- Wanted: the driven wheel of a toy drone's rotor. It also carries and turns the propeller.
- Datum: top of the shaft's collar, on which the wheel rests; z up.
- Shaft: knurled to 2.08 mm up to z 4.2, then 1.97 mm.
- Pinion: acetal, 11 teeth, module 0.3, 20°, profile shift +0.3, teeth thinned 0.03 mm, z −0.7 to 2.9; axis 6.75 mm away. Centres may be 0.1 mm short.
- Propeller: hub underside at z 5.4, with a slot 2 mm wide and 1.9 mm deep across it.
- Screw bosses about 3.1 mm across stand 7.4 mm from the axis. From z 5.7 up, a collar with a 6.3 mm bore surrounds the hub.
- 12,000 rpm, dry; 4.6 mN m when the rotor is blocked.
- 400,000 a year.

The centres and the pinion fix the teeth: 2 x 6.75 / 0.3 − 11 = 34, with a shift of −0.3. The tip circle is 10.62 mm and clears the screw bosses by 0.5 mm.

Moulded PA12 runs quietly and dry on acetal. The blocked-rotor torque puts 4.6 / 5.1 = 0.9 N on a tooth. A tooth is 0.72 mm high, 0.45 mm thick at its root and 2 mm wide, so at its tip that load bends it with 6 x 0.9 x 0.72 / (2 x 0.45²) = 9.6 MPa. Moist PA12 yields near 40 MPa, so the face needn't be wider. Teeth 0.06 mm thin add to the pinion's 0.03 mm, which leaves a little backlash even with centres 0.1 mm short. The pinion's tips then clear the wheel's roots by 6.65 − 2.04 − 4.59 = 0.02 mm. PA6 would grow about 0.6% in room air, or 0.03 mm there, and the drive could bind. PA12 grows about 0.2%, or 0.01 mm, and stays clear.

A rim and four 1.2 mm spokes replace a solid disc. The hub rises 5.4 mm to the propeller and ends in two dogs, 1.8 mm wide and 1.6 mm high, that drive its slot. Torque therefore goes straight from wheel to propeller. The 2 mm bore grips only the crests of the knurl.

CAD program (CadQuery, mm):

```python
"""Rotor gear, moulded in PA12, as PA6 would swell into the pinion. Spoked wheel; the propeller stands on its hub, whose two dogs drive it."""

import math
import cadquery as cq

SIDES = (1, -1)
DRAFT = 1
MODULE = 0.3
GEAR_TEETH = 34
PRESSURE_ANGLE, SHIFT, TOOTH_DEPTH = 20, 0.3, 2.4 * MODULE
GEAR_THINNING = 0.06
TOWER_Z = (18.3, 26.3)
END_PLAY = 0.2  # between the shaft's collar and the bearing under it
SHAFT_COLLAR = (3.4, 0.6)
GEAR_Z, GEAR_W, GEAR_RIM = TOWER_Z[1] + END_PLAY + SHAFT_COLLAR[1], 2, 7.2  # the gear is pressed home on the collar
GEAR_HUB, GEAR_BORE, GEAR_TOP, SPOKE = 4.4, 2, 32.5, 1.2
DOG_W = 1.8
DOG_H = 1.6


def lean(length, degrees=DRAFT):
    return abs(length) * math.tan(math.radians(degrees))


def polar(r, degrees):
    return r * math.cos(math.radians(degrees)), r * math.sin(math.radians(degrees))


def peg(d, tip, root, at=(0, 0), draft=0.7 * DRAFT):
    """A round post or core pin along z, d across at its tip and growing toward its root."""
    return cq.Workplane(
        obj=cq.Solid.makeCone(
            d / 2,
            d / 2 + lean(root - tip, draft),
            abs(root - tip),
            cq.Vector(*at, tip),
            cq.Vector(0, 0, root - tip),
        )
    )


def turned(profile):
    """A solid of revolution about z from its outer profile (radius, z)."""
    points = [(0, profile[0][1]), *profile, (0, profile[-1][1])]
    return cq.Workplane("XZ").polyline(points).close().revolve(360, (0, 0), (0, 1))


def tip_diameter(teeth, shift):
    return MODULE * (teeth + 2 + 2 * shift)


def toothed(teeth, shift, thinning):
    """The outline of an involute spur wheel with a tooth on +x."""
    angle = math.radians(PRESSURE_ANGLE)
    pitch, tip = MODULE * teeth / 2, tip_diameter(teeth, shift) / 2
    base, root = pitch * math.cos(angle), tip - TOOTH_DEPTH
    involute = lambda a: math.tan(a) - a
    thick = MODULE * (math.pi / 2 + 2 * shift * math.tan(angle)) - thinning
    half = lambda r: math.degrees(thick / (2 * pitch) + involute(angle) - involute(math.acos(min(base / r, 1))))
    radii = [max(base, root) + (tip - max(base, root)) * f for f in (0, 0.15, 0.4, 0.7, 1)]
    outline = cq.Workplane("XY").moveTo(*polar(root, -half(root)))
    for k in range(teeth):
        at = 360 * k / teeth
        if root < base:
            outline = outline.lineTo(*polar(base, at - half(base)))
        outline = (
            outline.spline([polar(r, at - half(r)) for r in radii[1:]], includeCurrent=True)
            .threePointArc(polar(tip, at), polar(tip, at + half(tip)))
            .spline([polar(r, at + half(r)) for r in radii[-2::-1]], includeCurrent=True)
        )
        if root < base:
            outline = outline.lineTo(*polar(root, at + half(root)))
        outline = outline.threePointArc(polar(root, at + 180 / teeth), polar(root, at + 360 / teeth - half(root)))
    return outline.close()


gear = toothed(GEAR_TEETH, -SHIFT, GEAR_THINNING).moveTo(0, 0).circle(GEAR_RIM / 2).extrude(GEAR_W)
spoke = cq.Workplane("XY").rect(GEAR_RIM + 0.4, SPOKE).extrude(GEAR_W)
for turn in (45, 135):
    gear = gear.union(spoke.rotate((0, 0, 0), (0, 0, 1), turn))

high = GEAR_TOP - GEAR_Z
gear = gear.union(peg(GEAR_HUB, high + DOG_H, 0))
beside_dogs = (
    cq.Workplane("XY", origin=(0, 0, high))
    .pushPoints([(0, s * (DOG_W + GEAR_HUB) / 2) for s in SIDES])
    .rect(2 * GEAR_HUB, GEAR_HUB)
    .extrude(DOG_H)
)
bore = turned([
    (GEAR_BORE / 2 + 0.25, 0),
    (GEAR_BORE / 2, 0.4),
    (GEAR_BORE / 2, high - 0.4),
    (GEAR_BORE / 2 + 0.1, high - 0.2),
    (GEAR_BORE / 2 + 0.1, high + DOG_H),
])
result = gear.cut(beside_dogs).cut(bore)
```
